A toy's tilting solar head is made in two halves. This is the -x half, split at x 0; y and z are from the toy's floor datum, mm.

- Other half: holes for 2 mm pegs at (y 2.5, z 81.7) and (18.3, 82.3), with crush ribs over the first 1.2.
- Mast: 7.6 ball at (12, 79.5) with a friction ring, 5 neck, 12° of tilt.
- Panel hinge: 3 mm pin along x at (-2.6, 86.7), with a 2.5 x 1 rubber ring to be squeezed 20 % by the pin alone.
- The panel's eye starts at x -5.1. Its notch, x to -6.8 and from radius 2.6, spans 208° to 312° (from +y toward +z) when shut. Opening, toward higher angles, must stop at 60°.
- The panel rests at z 95.2.
- Stowed pack: body 8.2 x 7.7, y 5.3 to 16.8, axis z 88.5, flank notch 0.4 deep at y 15.3. It pulls out to +y.
- 100,000 a year.

A cup that holds the ball through 12° of tilt has a mouth of about 6.2 mm, too small for a 7.6 mm ball to pass. So the cup closes sideways, and this half has two 2 mm pegs, 3 mm long, for the other's holes. The cup's edge is flared so that it slides over the ring.

The hinge ring has its whole seat here: a gland 4.5 mm across and 1.4 mm deep. The free ring just fills it and stays put during assembly. The pin then leaves 0.75 mm for a stretched cord of about 0.94 mm, which is the 20 % asked for.

A tooth from 268° to 308° runs in the panel's notch and meets its end after 60°.

The wall beside the pack is cut free above and below as an 11 mm spring arm, 1.3 mm thick. Its detent reaches 0.35 mm into the pack's flank. ABS suits the spring, and injection moulding draws all this along x.

The part in FreeCAD (millimetres):

```python
"""Left knuckle."""

import FreeCAD as App
import Part
from FreeCAD import Vector
from math import cos, radians, sin, tan

DRAFT, RIB_DRAFT = 1.0, 0.6
PLAY = 0.2
LEAD_IN = 0.4
LAND = 3  # the height of the detent that holds the pack
RIB = 1.0
MAST_Y = 12
BALL_Z = 79.5
BALL_D = 7.6
BALL_MOUTH = 53
GLAND_W = 1.4
HINGE_GLAND_D = 4.5
COLLAR_D, COLLAR_Z, COLLAR_SLIT = 10.6, 76.4, (2, 1.8)
HINGE_Y = -2.6
HINGE_Z = 86.7
HINGE_R = 4
HINGE_PIN_D = 3
FOOT_Z, FOOT_T, FOOT_HALF, FOOT_END_Y = 80, 2.4, 8.6, 9
CHEEK_HALF, CHEEK_TOP, CHEEK_SLOT, CHEEK_SLOT_Z = 2.9, 94.4, 1.8, 88
HUB_HALF = 4.85  # the hub ends just short of the panel's eye
BOX_HALF, BOX_Y, BOX_SLOPE = 5.5, (3.8, 20.8), 2
KNUCKLE_PEGS, KNUCKLE_PEG_D, KNUCKLE_PEG_L = [(2.5, 81.7), (18.3, 82.3)], 2, 3
FOOT_BOSS_D = 4.2
BATTERY_SIZE, BATTERY_AT = (8.2, 11.5, 7.7), (0, 5.3, 88.5)  # at the middle of its front end
BOX_FLOOR_Z, BOX_MOUTH_Y = BATTERY_AT[2] - BATTERY_SIZE[2] / 2 - 0.08, BATTERY_AT[1] + BATTERY_SIZE[1] - PLAY
LATCH_L, LATCH_CUT = 11, 1.2
DETENT_Y, DETENT_DEPTH, DETENT_RAMP = 15.3, 0.35, 28
TRAY_Z = 95.2
STOP_R, STOP_X, STOP_TOOTH = 2.6, 6.8, (268, 308)  # a tooth of the knuckle runs in a notch behind the face of each eye
HEAD_BALL = Vector(0, MAST_Y, BALL_Z)
HINGE = Vector(0, HINGE_Y, HINGE_Z)
X = Vector(1, 0, 0)


def lean(height, angle=DRAFT):
    return height * tan(radians(angle))


def polar(radius, angle, centre=(0, 0)):
    return (centre[0] + radius * cos(radians(angle)), centre[1] + radius * sin(radians(angle)))


def side_view(outline):
    """Points (y, z) of a side view, in the plane between the halves."""
    return [Vector(0, y, z) for y, z in outline]


def polygon(points):
    return Part.makePolygon([*points, points[0]])


def prism(points, way):
    return Part.Face(polygon(points)).extrude(way)


def half_turn(wire):
    """A side view turned about the mast's axis, through the +x side."""
    return Part.Face(wire).revolve(Vector(0, MAST_Y, 0), Vector(0, 0, -1), 180)


def rod(start, way, diameter, length, end_diameter=None, lead_in=0):
    """A round peg, post or core pin."""
    if end_diameter:
        return Part.makeCone(diameter / 2, end_diameter / 2, length, start, way)
    body = Part.makeCylinder(diameter / 2, length, start, way)
    if lead_in:
        end = start + way * length
        body = body.makeChamfer(lead_in, [e for e in body.Edges if (e.CenterOfMass - end).Length < 0.01])
    return body


def side_prism(outline, reach):
    """A side view (counterclockwise) drawn out from the knuckle's middle, with draft."""
    points = side_view(outline)
    inward = [X.cross(b - a).normalize() for a, b in zip(points, points[1:] + points[:1])]
    end = []
    for k, point in enumerate(points):
        n1, n2 = inward[k - 1], inward[k]
        end.append(point + X * reach + (n1 + n2) * (lean(reach) / (1 + n1.dot(n2))))
    return Part.makeLoft([polygon(points), polygon(end)], True, True)


def side_box(y0, y1, z0, z1, reach):
    return side_prism([(y0, z0), (y1, z0), (y1, z1), (y0, z1)], reach)


def detent(flank_x, depth, z):
    """The plan of the mini battery's detent or of its notch, from a flank inward."""
    ramp = depth / tan(radians(DETENT_RAMP))
    return [Vector(flank_x, DETENT_Y - ramp, z), Vector(flank_x - depth, DETENT_Y, z), Vector(flank_x, DETENT_Y + ramp, z)]


def knuckle_pockets():
    """What is open toward the other half: the ball's cup, the slits in collar and cheeks, and the battery compartment."""
    width, _, height = BATTERY_SIZE
    front, box_front = HINGE_Y - HINGE_R - 1, BOX_Y[0]

    # the cup's edge is chamfered, so that it closes over the ball's ring without pinching it
    cup_r, centre = (BALL_D + PLAY) / 2, (MAST_Y, BALL_Z)
    flare = polar(BALL_D, BALL_MOUTH - 90, centre)
    lip, side, top, foot, flare = side_view([
        polar(cup_r, BALL_MOUTH - 90, centre), polar(cup_r, 0, centre), (MAST_Y, BALL_Z + cup_r), (MAST_Y, flare[1]), flare])
    arc = Part.Arc(lip, side, top).toShape()
    cup = half_turn(Part.Wire([arc, *Part.makePolygon([top, foot, flare, lip]).Edges]))
    cup_edge = rod(HEAD_BALL, X, 2 * cup_r + 3 * PLAY, 2 * LEAD_IN, 2 * cup_r - 2 * PLAY)
    collar_slit = side_box(MAST_Y - COLLAR_D, MAST_Y + COLLAR_D, COLLAR_Z - 1, COLLAR_Z + COLLAR_SLIT[1], COLLAR_SLIT[0] / 2)

    cheek_slit = side_box(front, box_front - 1, CHEEK_SLOT_Z, TRAY_Z, CHEEK_SLOT / 2)
    cheek_slit = cheek_slit.cut(rod(HINGE, X, HINGE_GLAND_D + 2 * RIB + PLAY, CHEEK_SLOT))

    # the compartment is open behind; its side wall is cut free as a spring arm; the detents of both halves together let go at a pull of about 4 N
    roof_z, wall_x = BOX_FLOOR_Z + height + 0.3, (width + PLAY) / 2
    compartment = side_box(BATTERY_AT[1] - 0.15, BOX_MOUTH_Y + 1, BOX_FLOOR_Z, roof_z, wall_x)
    compartment = compartment.cut(prism(detent(wall_x, DETENT_DEPTH + PLAY / 2, BATTERY_AT[2] - LAND / 2), Vector(0, 0, LAND)))
    latch_slits = [side_box(BOX_MOUTH_Y - LATCH_L, BOX_MOUTH_Y + 1, z, z + LATCH_CUT, BOX_HALF + 1)
                   for z in (BOX_FLOOR_Z + PLAY, roof_z - PLAY - LATCH_CUT)]
    return [cup, cup_edge, collar_slit, cheek_slit, compartment, *latch_slits]


def hinge_gland():
    """The whole seat of the hinge's ring, with a lead-in: the free ring just fills it, and only the pin squeezes it."""
    seat = rod(HINGE, -X, HINGE_GLAND_D, GLAND_W)
    return seat.fuse(rod(HINGE, -X, HINGE_GLAND_D + 2 * PLAY, LEAD_IN, HINGE_GLAND_D - 0.1))


def stop_sector(inner, outer, first, last):
    """Corners of a sector about the hinge, seen from the side."""
    hinge, steps = (HINGE_Y, HINGE_Z), [first + (last - first) * k / 6 for k in range(7)]
    return [*(polar(outer, a, hinge) for a in steps), *(polar(inner, a, hinge) for a in steps[::-1])]


def knuckle_half():
    """The +x half: foot plate, hinge cheek, battery compartment and half of the ball's cup."""
    front, (box_front, box_rear) = HINGE_Y - HINGE_R, BOX_Y
    cheek = prism(side_view([(HINGE_Y + 0.3, FOOT_Z + 0.2), (box_front + 1, FOOT_Z + 0.2), (box_front + 1, CHEEK_TOP),
                             (front - 0.2, CHEEK_TOP), (front - 0.2, FOOT_Z + 4)]), X * CHEEK_HALF)
    cheek = cheek.makeFillet(HINGE_R, [e for e in cheek.Edges
                                       if abs(e.CenterOfMass.y - (front - 0.2)) < 0.01 and abs(e.CenterOfMass.x - CHEEK_HALF / 2) < 0.01])
    hub = rod(HINGE, X, 2 * HINGE_R, HUB_HALF, 2 * HINGE_R - 0.2)
    foot = side_prism([(HINGE_Y, FOOT_Z), (FOOT_END_Y - 1, FOOT_Z), (FOOT_END_Y, FOOT_Z + 1), (FOOT_END_Y, FOOT_Z + FOOT_T), (HINGE_Y, FOOT_Z + FOOT_T)], FOOT_HALF)
    boss = rod(Vector(0, *KNUCKLE_PEGS[0]), X, FOOT_BOSS_D + 0.3, FOOT_HALF + 0.2, FOOT_BOSS_D)
    box = side_prism([(box_front, FOOT_Z + 0.1), (box_rear - 1.2, FOOT_Z + 0.1), (box_rear, FOOT_Z + 1.6), (box_rear, BOX_FLOOR_Z - PLAY),
                      (BOX_MOUTH_Y, BOX_FLOOR_Z - PLAY), (BOX_MOUTH_Y, TRAY_Z - BOX_SLOPE), (BOX_MOUTH_Y - BOX_SLOPE, TRAY_Z), (box_front, TRAY_Z)], BOX_HALF)
    collar = half_turn(polygon(side_view([(MAST_Y, COLLAR_Z), (MAST_Y + COLLAR_D / 2, COLLAR_Z + 0.1),
                                          (MAST_Y + COLLAR_D / 2, FOOT_Z + 2.8), (MAST_Y, FOOT_Z + 4.3)])))
    tooth = prism(side_view(stop_sector(STOP_R + PLAY, HINGE_R + 1.6, *STOP_TOOTH)), X * (STOP_X - PLAY))

    half = cheek
    for part in (hub, foot, boss, box, collar, tooth):
        half = half.fuse(part).removeSplitter()
    for pocket in knuckle_pockets():
        half = half.cut(pocket)
    return half.cut(rod(HINGE, X, HINGE_PIN_D + PLAY, HUB_HALF + 0.1, HINGE_PIN_D + PLAY + 2 * lean(HUB_HALF, RIB_DRAFT)))


half = knuckle_half().mirror(Vector(0, 0, 0), X)
half = half.cut(hinge_gland())
for y, z in KNUCKLE_PEGS:
    half = half.fuse(rod(Vector(0, y, z), X, KNUCKLE_PEG_D, KNUCKLE_PEG_L, lead_in=0.3))

result = half.removeSplitter()
Part.show(result)
```
